Four flat arms of a quadcopter meet under its electronics. This piece closes the joint from above and carries the boards.

Requirements, in mm from the centre of the board stack, x to the tail:

- It rests on the arm roots, which reach out sideways at x = -82 to -43 and x = 61 to 111. Each brings up to 21 N m of bending.
- M4 screws come from below at (-47.5, ±56), (102, ±49.5), (-57, 0) and (56, 0). They must find their thread here, with no tool above.
- M4 screws at (-78, ±35) and (51.5, ±38.5) pass on into standoffs, 8 across, that stand on this piece.
- Four M3 board screws on a 30.5 square, also from below, must stay up when the boards are off.
- Uprights 8 across stand on the centre line at x = -130.5 and 129; keep clear.
- Yearly need: 1,000.

The piece works in its own plane as the upper skin of the arm joint, so thin stiff sheet suits it: 2 mm carbon-epoxy, routed, with equal core plies in four directions.

It reaches about 139 mm across, so that it covers the outer screws of all four roots, and narrows to 73 mm at the boards. It ends at x = -87 and 117.5, short of both uprights, and its tail edge is cut back between the rear lobes to save mass.

Threads in 2 mm of laminate would strip, so knurled steel nuts are pressed in from above. That sets 5.5 mm holes at the six M4 places and 4.2 mm holes at the four M3 ones. The M3 nuts also hold the board screws upright when the boards are off. The four standoff screws only pass through, in 4.1 mm holes that keep the joint close.

The model, in FreeCAD:

```python
"""Clamp plate."""

import math

import FreeCAD as App
import Part
from FreeCAD import Vector

THIN = 2
CORNER = 1.6  # least inside radius of a routed outline
M4_CLOSE = 4.1  # the arm joint's holes
M3, M4 = 3, 4
PRESS_NUT = {M3: (6, 1.5, 4.2), M4: (8, 2, 5.5)}  # flange across, flange high, drilled hole
FRONT_ROOT_X, REAR_ROOT_X = -57, 56  # the centre screws
ARM_NUTS = [(-47.5, 56), (102, 49.5)]
ROOT_NUTS = [(FRONT_ROOT_X, 0), (REAR_ROOT_X, 0)]
ARM_STANDOFFS = [(-78, 35), (51.5, 38.5)]
STACK = 30.5
FRONT_LOBE, REAR_LOBE = [(-87, 52), (-82, 60)], [(111, 61), (117.5, 48)]
PLATE_WAIST = [(-43, 69.5), (-25, 36.5, 12), (25, 36.5, 14), (61, 66)]
CLAMP_OUTLINE = [*FRONT_LOBE, *PLATE_WAIST, *REAR_LOBE, (97, 29, 10), (74, 23, 10)]


def mirrored(places):
    """The places on the far half with their twins on the near half."""
    return [(x, side * y) for x, y in places for side in ((1, -1) if y else (1,))]


def square(side, x=0):
    return mirrored([(x - side / 2, side / 2), (x + side / 2, side / 2)])


def whole(half):
    """A symmetric outline from its far half."""
    return [*half, *((x, -y, *r) for x, y, *r in reversed(half) if y)]


def shape(corners, radius=CORNER):
    """A flat face with rounded corners."""
    points = [Vector(c[0], c[1], 0) for c in corners]
    arcs = []
    for i, corner in enumerate(corners):
        r = corner[2] if len(corner) > 2 else radius
        p = points[i]
        back = (points[i - 1] - p).normalize()
        ahead = (points[(i + 1) % len(points)] - p).normalize()
        half_angle = back.getAngle(ahead) / 2
        reach = r / math.tan(half_angle)
        middle = (back + ahead).normalize() * (r / math.sin(half_angle) - r)
        arcs.append((p + back * reach, p + middle, p + ahead * reach))
    edges = []
    for i, (start, middle, end) in enumerate(arcs):
        edges.append(Part.Arc(start, middle, end).toShape())
        edges.append(Part.LineSegment(end, arcs[(i + 1) % len(arcs)][0]).toShape())
    return Part.Face(Part.Wire(edges))


CLAMP_SCREWS = mirrored([*ARM_NUTS, *ROOT_NUTS])

plate = shape(whole(CLAMP_OUTLINE)).extrude(Vector(0, 0, THIN))
holes = []
for places, d in [(mirrored(ARM_STANDOFFS), M4_CLOSE), (CLAMP_SCREWS, PRESS_NUT[M4][2]), (square(STACK), PRESS_NUT[M3][2])]:
    for x, y in places:
        holes.append(Part.makeCylinder(d / 2, THIN + 2, Vector(x, y, -1)))

result = plate.cut(holes)
Part.show(result)
```
